Upper housing of a bench magnetic stirrer. It carries a vessel (40 N) and hangs the drive. Millimetres; origin on the motor axis at bench level, front +y.

- Top: z 45, covered by 0.5 film, 117 × 111.
- Base: seam z 6.8; outline of R380 arcs reaching x ±75 (at y 23), y 83.5 and −72; corners R28 front, R24 back. Its lip stands 2.5 inside, 1.5 high. Pillars end at z 30, x and y ±40; 2.9 tapping screws enter 10.8 from there.
- Motor plate: 56 × 76, top z 32; 2.9 tapping screws at x 0, y ±32 enter 8.5. Rotor above: 47 across, to z 40.3; keep wires out.
- Potentiometer: front, x −21, z 26; bush 7, body 9.5 wide. Its board, 10 behind the wall, gets pushed outward.
- Socket: back, x 0, z 27.5; M8, flats 7.2.
- Supply wires pass x 35.

Splashes, ethanol wipes. 30,000 a year.

The top must be stiff, non-magnetic and non-conducting, and spills must run off it. One ABS moulding does this, with its only seam at the bottom.

The deck is 2.2 mm thick, with eight radial ribs 1.2 mm thick and 6 mm deep. The diagonal ribs meet the bosses that stand on the base's pillars. A ring of 26 mm inner radius clears the rotor by 2.5 mm and runs down to the motor plate, which closes it against wires.

Walls leaning 20°, and 34° at the front, draw easily from the mould and turn the knob upward. The bush hole is level, for a straight side pin, and 7.6 mm across to pass the tilted 7 mm bush. Two flats in the rear hole key the socket.

Two cheeks 9.7 mm apart stop the potentiometer turning. Two ribs end 0.1 mm short of the board and back it when plugs are pushed in. A 3 mm notch in a deck rib holds the supply wires.

CAD program (build123d, mm):

```python
"""Shell."""

from math import cos, radians, sqrt, tan
from build123d import *

HEIGHT = 45
SEAM = 6.8
KNEE = SEAM + 1.2  # the sloping walls end in an upright band
TOP_W, TOP_L, WIDEST_Y = 123, 117, 23
BOW, BACK_R, FRONT_R, EDGE_R = 380, 24, 28, 1.2
SLOPE, FRONT_SLOPE, DRAFT = 20, 34, 1
RIM, PAD_T, PAD_PLAY, PLAY = 3, 0.5, 0.3, 0.2
WALL = 2.3
DECK_T = 2.2
ROOT_R = 0.5
DECK = HEIGHT - PAD_T - DECK_T  # the deck's underside
RIB_T = 1.2
RIB_H = 6
RING_R = 26
NOTCH_X = 35
NOTCH_W = 3
BOSS_PITCH = 80
BOSS_D = 6
BOSS_Z = 30
PILOT_D = 2.3
MOTOR_Z = 31
BRACKET_T = 1
POST_PITCH, POST_Z = 64, MOTOR_Z + BRACKET_T
KNOB_X = -21
KNOB_Z = 26
SOCKET_Z = 27.5
NECK_D = 8
NECK_FLATS = 7.2
BUSH_HOLE, NECK_HOLE = 7.6, 8.5
FRONT_PANEL, BACK_PANEL = (round(WALL * cos(radians(a)), 1) for a in (FRONT_SLOPE, SLOPE))
POT_W = 9.5
POT_DEPTH = 10
CHEEK = 5.5
REST_PITCH, REST_T, REST_REACH, REST_Z, REST_PLAY = 30, 1.4, 16, 17, 0.1
UP, DOWN = (Align.CENTER, Align.CENTER, Align.MIN), (Align.CENTER, Align.CENTER, Align.MAX)


def flare(z, slope):
    """How far a wall stands outside the top edge at height z."""
    return (HEIGHT - max(z, KNEE)) * tan(radians(slope))


def plan(z, inset=0):
    """The case's outline at height z: four bows and four corner radii."""
    side = TOP_W / 2 + flare(z, SLOPE) - BOW
    front, back = (TOP_L / 2 + flare(z, slope) - BOW for slope in (FRONT_SLOPE, SLOPE))
    with BuildSketch(Plane.XY.offset(z)) as outline:
        Rectangle(BOW, BOW)
        for centre in (side, WIDEST_Y), (-side, WIDEST_Y), (0, front), (0, -back):
            with Locations(Pos(*centre) * Rot(Z=45)):
                Circle(BOW - inset, mode=Mode.INTERSECT)
        fillet(outline.vertices().group_by(Axis.Y)[0], BACK_R - inset)
        fillet(outline.vertices().group_by(Axis.Y)[-1], FRONT_R - inset)
    return outline.sketch


def level(part, z):
    """A part's edges at height z."""
    return part.edges().filter_by_position(Axis.Z, z - 0.01, z + 0.01)


def on_wall(x, z, slope, way):
    """A plane on the front (way 1) or back (way -1) wall: z points out, y up the slope."""
    reach = sqrt(BOW**2 - x**2)
    y = TOP_L / 2 + flare(z, slope) - BOW + reach
    return Plane((x, way * y, z), x_dir=(-way, x / reach, 0), z_dir=(x / reach, way, tan(radians(slope))))


FRONT, BACK = on_wall(KNOB_X, KNOB_Z, FRONT_SLOPE, 1), on_wall(0, SOCKET_Z, SLOPE, -1)
POT = FRONT.offset(-FRONT_PANEL)
WALL_HOLES = [Plane(wall.offset(-panel / 2).origin, (1, 0, 0), (0, way, 0)).offset(-2 * WALL) * section for wall, panel, way, section in (
    (FRONT, FRONT_PANEL, 1, Circle(BUSH_HOLE / 2)), (BACK, BACK_PANEL, -1, Circle(NECK_HOLE / 2) & Rectangle(NECK_FLATS + PLAY, 2 * NECK_D)))]

deck = Plane.XY.offset(DECK)
with BuildPart() as rests:  # back the board against the push of its plugs
    with BuildSketch(Plane((POT.origin.X, POT.origin.Y, DECK), POT.x_dir, (0, 0, -1))):
        with GridLocations(REST_PITCH, 0, 2, 1):
            Rectangle(REST_T, 2 * REST_REACH)
    extrude(amount=DECK - REST_Z, taper=DRAFT / 2)
    split(bisect_by=POT.offset(REST_PLAY - POT_DEPTH))
with BuildPart() as ribs:  # stiffen the deck; the ring and the bracket shut the rotor in
    with BuildSketch(deck):
        with PolarLocations(0, 4, angular_range=180):
            Rectangle(2 * TOP_W, RIB_T)
    extrude(amount=-RIB_H)
    draft(ribs.faces().filter_by(Plane.XY, reverse=True), -deck, DRAFT)
    with Locations(deck):
        Cone(RING_R + RIB_T - 0.1, RING_R + RIB_T, DECK - POST_Z, align=DOWN)
        Cone(RING_R + 0.1, RING_R, DECK - POST_Z, align=DOWN, mode=Mode.SUBTRACT)
    with BuildSketch(Plane(POT.origin, POT.x_dir, (0, 0, -1)).offset(-CHEEK)):  # two cheeks keep the potentiometer from turning
        with GridLocations(POT_W + RIB_T + PLAY, 0, 2, 1):
            Rectangle(RIB_T, CHEEK)
    extrude(amount=1.6 * CHEEK, taper=DRAFT / 2)
    add(rests.part)
    loft([plan(KNEE, WALL / 2), plan(HEIGHT, WALL / 2)], mode=Mode.INTERSECT)
    with BuildSketch(Plane.XZ), Locations((NOTCH_X, DECK - RIB_H)):  # holds the supply wires
        SlotOverall(2 * NOTCH_W, NOTCH_W, rotation=90)
    extrude(amount=RIB_T, both=True, mode=Mode.SUBTRACT)
with BuildPart() as shell:
    loft([plan(SEAM, -0.05), plan(KNEE), plan(HEIGHT)], ruled=True)
    fillet(level(shell, HEIGHT) + level(shell, KNEE), EDGE_R)
    extrude(plan(HEIGHT, RIM - PAD_PLAY), -PAD_T, mode=Mode.SUBTRACT)
    loft([plan(SEAM, WALL - 0.05), plan(KNEE, WALL), plan(DECK, WALL)], ruled=True, mode=Mode.SUBTRACT)
    add(ribs.part)
    bosses = (BOSS_Z, GridLocations(BOSS_PITCH, BOSS_PITCH, 2, 2)), (POST_Z, GridLocations(0, POST_PITCH, 1, 2))  # for base and bracket
    for z, places in bosses:
        with Locations((0, 0, z)), Locations(*places):
            Cone(BOSS_D / 2, BOSS_D / 2 + 0.2, DECK - z, align=UP)
    fillet(level(shell, DECK), ROOT_R)
    for z, places in bosses:
        with Locations((0, 0, z)), Locations(*places):
            Cone(PILOT_D / 2 + 0.05, PILOT_D / 2 - 0.07, DECK - z, align=UP, mode=Mode.SUBTRACT)
    for hole in WALL_HOLES:
        extrude(hole, 4 * WALL, mode=Mode.SUBTRACT)

result = shell.part
```
